Design the housing for the drive pulley of a belt axis. Take the pulley's axis and mid-width as datum.

The pulley is 87.3 mm in diameter and 52 mm wide. With its 50 mm belt it measures 91.9 mm, and both spans leave toward the beam. It comes mounted on a hub with two bearings, 60 × 95 × 18, whose inner faces stand 28.6 mm each side of the middle. The second bearing is pressed on in place. The hub needs about 0.2 mm of end play.

Toward the beam, an end plate lies 59.5 mm from the axis. It has M8 holes 35 mm above and below the axis and 6 mm dowels 20 mm below it, all 37 mm each side of the middle. A gearbox flange fits either side: 100 H7 recess, M8 screws on a 100 mm square.

Each bearing brings 6.15 kN toward the beam; the gearbox reacts 192 N m. 150 a year, indoors.

One solid block keeps both bearings in line, provided the pulley can enter from the side. Each bearing seat therefore ends in a shoulder with an 89 mm bore, which the 87.3 mm pulley passes. The seat floors are 28.5 mm from the middle, 0.1 mm short of each bearing, and that gives the end play without circlips.

The block is 119 × 119 × 90 mm, milled from 6061-T6 and anodised. No casting: seats, spigots and tunnel would need milling anyway. Both seats are finished in one set-up. Bearing pressure is 6,150 / (95 × 18) = 3.6 MPa.

Inside, a 98 mm round room leaves 3 mm around the belt, and a tunnel 110 × 53 mm opens toward the beam. Each side has a spigot 99.98 mm in diameter and 2 mm high, and four M8 threads. The two threads nearest the beam break into the tunnel from 18.5 mm down; the others are blind, 16 mm deep.

The part in CadQuery (millimetres):

```python
"""Head housing: x toward the beam, y up, z along the pulley's axis from its mid-width."""

import cadquery as cq


def grid(xs, ys):
    return [(x, y) for x in xs for y in ys]


def both(*sizes):
    return sorted(sign * size for size in sizes for sign in (-1, 1))


PITCH = {4: 0.7, 5: 0.8, 6: 1.0, 8: 1.25, 10: 1.5}
TAP_DRILL = {4: 3.3, 5: 4.2, 6: 5.0, 8: 6.8, 10: 8.5}
RUN_OUT = 3  # pitches drilled past a blind thread
LEAD_IN = 0.5
HEAD, HEAD_W, HEAD_R = 119, 90, 9.5
SPIGOT_D, SPIGOT_H, SPIGOT_EDGE = 99.98, 2, 0.3
FLANGE_HOLES, FLANGE_THREAD = grid(both(50), both(50)), 16
TUNNEL_H, TUNNEL_W, TUNNEL_R, BELT_ROOM_D = 110, 53, 8.5, 98
CHEEK_THREAD = 25  # flange threads that open into the tunnel
HEAD_SCREWS, HEAD_THREAD = grid(both(37), both(35)), 16  # across (z) and up (y) from the datum
HEAD_DOWELS = grid(both(37), [-20])
DOWEL_D = 6
DOWEL_DEPTH = 8.5
REAM_RUN_OUT, REAM_STOCK = 0.7, 0.2
DRIVE_BEARING = (60, 95, 18)  # 6012
BEARING_PLAY = 0.02
SHOULDER_BORE, SEAT_FLOOR = 89, 28.5  # each outer ring has a shoulder behind it, which the pulley passes


def drilled(body, plane, points, diameter, depth):
    """A blind hole at each point of a workplane."""
    return body.copyWorkplane(plane).pushPoints(points).hole(diameter, depth)


def tapped(body, plane, points, size, depth):
    """A blind thread at each point of a workplane."""
    body = drilled(body, plane, points, size, depth)
    return drilled(body, plane, points, TAP_DRILL[size], depth + RUN_OUT * PITCH[size])


def reamed(body, plane, points, diameter, depth):
    """A blind H7 hole at each point of a workplane."""
    body = drilled(body, plane, points, diameter, depth)
    return drilled(body, plane, points, diameter - REAM_STOCK, depth + REAM_RUN_OUT)


def end_plane(z):
    """A workplane across the pulley's axis, facing out of the housing."""
    return cq.Workplane(cq.Plane(origin=(0, 0, z), xDir=(1, 0, 0), normal=(0, 0, 1 if z > 0 else -1)))


seat, face = (DRIVE_BEARING[1] + BEARING_PLAY) / 2, HEAD_W / 2 + SPIGOT_H

housing = (
    cq.Workplane("XY")
    .box(HEAD, HEAD, HEAD_W)
    .edges("|Z and <X")
    .fillet(HEAD_R)
    .union(cq.Workplane("XY").circle(SPIGOT_D / 2).extrude(face, both=True))
)
for z in both(face):
    housing = (
        housing.copyWorkplane(end_plane(z))
        .pushPoints([(0, 0)])
        .cboreHole(SHOULDER_BORE, 2 * seat, face - SEAT_FLOOR)
    )
housing = housing.faces("<Z or >Z").edges(cq.selectors.RadiusNthSelector(0)).chamfer(LEAD_IN)
housing = housing.faces("<Z or >Z").edges(cq.selectors.RadiusNthSelector(-1)).chamfer(SPIGOT_EDGE)

belt_room = cq.Workplane("XY").circle(BELT_ROOM_D / 2).extrude(TUNNEL_W / 2, both=True)
tunnel = cq.Workplane("YZ").rect(TUNNEL_H, TUNNEL_W).extrude(HEAD / 2).edges("|X").fillet(TUNNEL_R)
housing = housing.cut(belt_room).cut(tunnel)

for z in both(HEAD_W / 2):
    flange = end_plane(z)
    housing = tapped(housing, flange, [hole for hole in FLANGE_HOLES if hole[0] < 0], 8, FLANGE_THREAD)
    housing = drilled(housing, flange, [hole for hole in FLANGE_HOLES if hole[0] > 0], 8, CHEEK_THREAD)

datum = cq.Workplane("YZ", origin=(HEAD / 2, 0, 0))
housing = tapped(housing, datum, [(up, across) for across, up in HEAD_SCREWS], 8, HEAD_THREAD)
housing = reamed(housing, datum, [(up, across) for across, up in HEAD_DOWELS], DOWEL_D, DOWEL_DEPTH)

result = housing
```
